Rain and pesticide mist must stay out of a spraying drone's electronics, which this tub encloses from below. Heights count from the arm axes, with the nose toward -y. Four arms leave on the diagonals through 45 mm round seals; the lid's joint is at +26, and the frame carries the tub on M3 posts at (±69, -62) and (±69, 54), ending at -48. A 104 mm square board at -40 must come out downward, and a loom leaves at (83, -12). The battery's 26 mm panel socket, with a 34 mm flange, faces rearward 44 mm off centre, about 56 mm down. Camera and lamp leads enter the front at x = 0 and ±36, 4.5 mm up, and the electronics need air there. Two screws at x = ±18, also 4.5 mm up, hold the nose housing over those leads. Below it, at -18.5, go a 68 x 15 mm vent membrane inside and a grille outside, on M3 screws at x = ±39. A gasketed cover closes the board's way out; it is screwed to the four posts and to six M3 threaded inserts, 5 mm across, in the tub's floor, at (±69, -4), (±28, 65.5) and (±28, -89.5). The battery passes below -88. Make 400 a year, without large high-pressure tooling.

At 400 a year a thermoformed tub suits the tooling limit. I use ASA, which stands up to sunlight, with a formed wall of 2 mm, 3° draft and 8 mm outside radii so that the sheet draws into the corners and releases. The tub has a little over twice the area of its opening, so 2 mm sheet would thin to less than 1 mm on average. The sheet must start at about 4.5 mm, and the chin's bottom corners, which thin most, are to be measured on the first tubs.

The main floor lies at -50, close under the board. The battery socket needs more height, so only the rear drops into a chin, down to -86. Its back leans 24° to face the plug, and a 3 mm drain sits at its lowest level. Where the chin meets the rest of the tub, the inward corners are rounded to 4 mm outside and 6 mm inside, so the wall is drawn 2 mm thick round the bend too. Left sharp, they would make the sheet form over bare mould edges, which it can't follow without thinning.

After forming, the openings are trimmed. The arm holes stay closed rings below the rim, so the seals are gripped all round. A 112 x 132 mm hatch lets the board out, a slot passes the loom, and five 9 mm holes in the front let air through. Left bare, these would let rain and mist in. So the vent membrane is glued inside over the air holes, the gasketed cover shuts the hatch, a split grommet fills the slot round the loom's leads, and the drain takes a duckbill valve that lets water out and none in. The three lead holes are wider than their leads, so the nose housing over them is bedded in sealant all round its rim.

The model, in build123d:

```python
"""Hull."""

import math
from collections import namedtuple
from build123d import *

ARM_ANGLES = (-135, -45, 45, 135)
PLATE_T = 2
CLAMP_H = 24
DECK_Z = CLAMP_H + PLATE_T
LOOM_X = 83
LOOM_Y = -12
LOOM_SLOT = (26, 12)
HULL_X, HULL_Y, HULL_CORNER, HULL_DRAFT, HULL_R, SKIN = 114, 136, 135, 3, 8, 2
HULL_CHINE_Z, HULL_FLOOR_Z, HULL_CHINE_LEAN = -32, -50, 48
CHIN_X, CHIN_FRONT, CHIN_BACK, CHIN_KNEE_Z, CHIN_Z, CHIN_LEAN = 74, 76, 143, -29, -86, 24
CHIN_FILLET = 4  # outside, in the inward corners where the chin meets the tub; inside, the wall adds to it
SOCKET_D, SOCKET_X, SOCKET_DOWN = 26, 44, 30  # SOCKET_DOWN runs along the chin's leaning back, from its knee
HATCH = (112, 132)
HATCH_Y = -12
BELLY_SCREW_X = 69
BELLY_SCREW_Y = 77.5
HULL_POSTS = [(x, y) for x in (-BELLY_SCREW_X, BELLY_SCREW_X) for y in (-62, 54)]
BELLY_INSERTS = [(x, -4) for x in (-BELLY_SCREW_X, BELLY_SCREW_X)] + [(x, HATCH_Y + y) for x in (-28, 28) for y in (-BELLY_SCREW_Y, BELLY_SCREW_Y)]
DRAIN_D = 3
GASKET_SPACER_D = 5
NOSE_Z = 4.5
LAMP_X = 36
NOSE_SCREW_X = 18
GRILLE_Z = -18.5
GRILLE_SCREW_X = 39
VENT_PITCH = 13
SEAL_D = 45
COARSE = {3: 0.5, 4: 0.7, 5: 0.8, 6: 1, 8: 1.25}
CLEAR = {3: 3.4, 4: 4.5, 5: 5.5, 6: 6.6}
UP = (0, 0, 1)
AHEAD = (1, 0, 0)
BACK = (-1, 0, 0)
Bore = namedtuple("Bore", "at along d depth kind pitch", defaults=("drill", None))


def sin(degrees):
    return math.sin(math.radians(degrees))


def cos(degrees):
    return math.cos(math.radians(degrees))


def tan(degrees):
    return math.tan(math.radians(degrees))


def facing(point, way, x_way=None):
    """A place whose z axis points that way."""
    return Plane(point, x_dir=x_way, z_dir=way).location


def spot(place, x=0, y=0, z=0):
    return (place * Pos(x, y, z)).position


def heading(place, way=UP):
    return spot(place, *way) - place.position


def pin(point, way, d, length, mode=Mode.ADD):
    add(Solid.make_cylinder(d / 2, length, Plane(point, z_dir=way)), mode=mode)


def drill(holes):
    for hole in holes:
        pin(Vector(hole.at) - Vector(hole.along) * 0.5, hole.along, hole.d, hole.depth + 0.5, Mode.SUBTRACT)
        if hole.kind == "blind tap":
            pitch = hole.pitch or COARSE[hole.d]
            pin(hole.at, hole.along, hole.d - pitch, hole.depth + 3 * pitch, Mode.SUBTRACT)


def facet(bearing, reach, z, lean):
    """A face that looks toward the bearing, at that reach at height z; a positive lean looks up."""
    return Plane((reach * cos(bearing), reach * sin(bearing), z), z_dir=(cos(bearing) * cos(lean), sin(bearing) * cos(lean), sin(lean)))


def faceted(facets, radius, inset=0):
    """The body within the facets, with all edges rounded; inset gives the room inside a wall."""
    with BuildPart(mode=Mode.PRIVATE) as core:
        Box(1000, 1000, 1000)
        for plane in facets:
            split(bisect_by=plane.offset(-radius), keep=Keep.BOTTOM)
        offset(amount=radius - inset, kind=Kind.ARC)
    return core.part.solid()


def box_facets(x, y, z, lean):
    """Four leaning sides through the limits x and y at height z."""
    return [facet(0, x[1], z, lean), facet(90, y[1], z, lean), facet(180, -x[0], z, lean), facet(270, -y[0], z, lean)]


def between(bottom, top):
    return [facet(0, 0, bottom, -90), facet(0, 0, top, 90)]


ARM_TURNS = [Rot(0, 0, angle) for angle in ARM_ANGLES]
FRONT_FACE = facing((0, -HULL_Y, DECK_Z), (0, -cos(HULL_DRAFT), -sin(HULL_DRAFT)), AHEAD) * Pos(0, -DECK_Z)
CHIN_KNEE_Y = CHIN_BACK - (DECK_Z - CHIN_KNEE_Z) * tan(HULL_DRAFT)
SOCKET_PLACE = facing((0, CHIN_KNEE_Y, CHIN_KNEE_Z), (0, cos(CHIN_LEAN), -sin(CHIN_LEAN)), AHEAD) * Pos(SOCKET_X, SOCKET_DOWN)


def octagon_facets(inset, z, lean):
    return [facet(45 * k, (HULL_X, HULL_CORNER, HULL_Y, HULL_CORNER)[k % 4] - inset, z, lean) for k in range(8)]


def hull_body(inset=0, top=DECK_Z):
    chine_inset = (DECK_Z - HULL_CHINE_Z) * tan(HULL_DRAFT)
    tub = octagon_facets(0, DECK_Z, -HULL_DRAFT) + octagon_facets(chine_inset, HULL_CHINE_Z, -HULL_CHINE_LEAN) + between(HULL_FLOOR_Z, 60)
    chin = box_facets((-CHIN_X, CHIN_X), (CHIN_FRONT, CHIN_BACK), DECK_Z, -HULL_DRAFT) + [facet(90, CHIN_KNEE_Y, CHIN_KNEE_Z, -CHIN_LEAN)] + between(CHIN_Z, 64)
    with BuildPart(mode=Mode.PRIVATE) as body:
        add(faceted(tub, HULL_R, inset))
        add(faceted(chin, HULL_R, inset))
        split(bisect_by=Plane.XY.offset(top), keep=Keep.BOTTOM)
        fillet(body.edges().sort_by_distance((0, CHIN_FRONT, HULL_FLOOR_Z))[0], CHIN_FILLET + inset)  # runs on along the whole joint
    return body.part


def through_front(x, z, d):
    return Bore(spot(FRONT_FACE, x, z), -heading(FRONT_FACE), d, SKIN + 1)


CHIN_DRAIN = Bore((0, CHIN_FRONT + 22, CHIN_Z), UP, DRAIN_D, SKIN + 1)  # at the lowest point
HULL_HOLES = [
    *[Bore(spot(turn, HULL_CORNER + 1), heading(turn, BACK), SEAL_D, 8) for turn in ARM_TURNS],
    Bore(SOCKET_PLACE.position, -heading(SOCKET_PLACE), SOCKET_D, SKIN + 1),
    *[through_front(x, NOSE_Z, 5) for x in (-LAMP_X, 0, LAMP_X)],
    *[through_front(s * NOSE_SCREW_X, NOSE_Z, CLEAR[3]) for s in (-1, 1)],
    *[through_front(s * GRILLE_SCREW_X, GRILLE_Z, CLEAR[3]) for s in (-1, 1)],
    *[through_front(k * VENT_PITCH, GRILLE_Z, 9) for k in range(-2, 3)],
    *[Bore((x, y, HULL_FLOOR_Z), UP, d, SKIN + 1) for points, d in ((HULL_POSTS, CLEAR[3]), (BELLY_INSERTS, GASKET_SPACER_D)) for x, y in points],
    CHIN_DRAIN]


def hull_openings():
    with BuildSketch(mode=Mode.PRIVATE) as openings:
        with Locations((0, HATCH_Y)):
            RectangleRounded(*HATCH, 8)  # hatch to the distribution board
        with Locations((LOOM_X, LOOM_Y)):
            SlotOverall(*LOOM_SLOT, rotation=90)  # way for the loom
    return openings.sketch


with BuildPart() as hull:
    add(hull_body())
    add(hull_body(SKIN, DECK_Z + 1), mode=Mode.SUBTRACT)
    extrude(Pos(0, 0, HULL_FLOOR_Z) * hull_openings(), SKIN + 1, mode=Mode.SUBTRACT)
    drill(HULL_HOLES)

result = hull.part
```
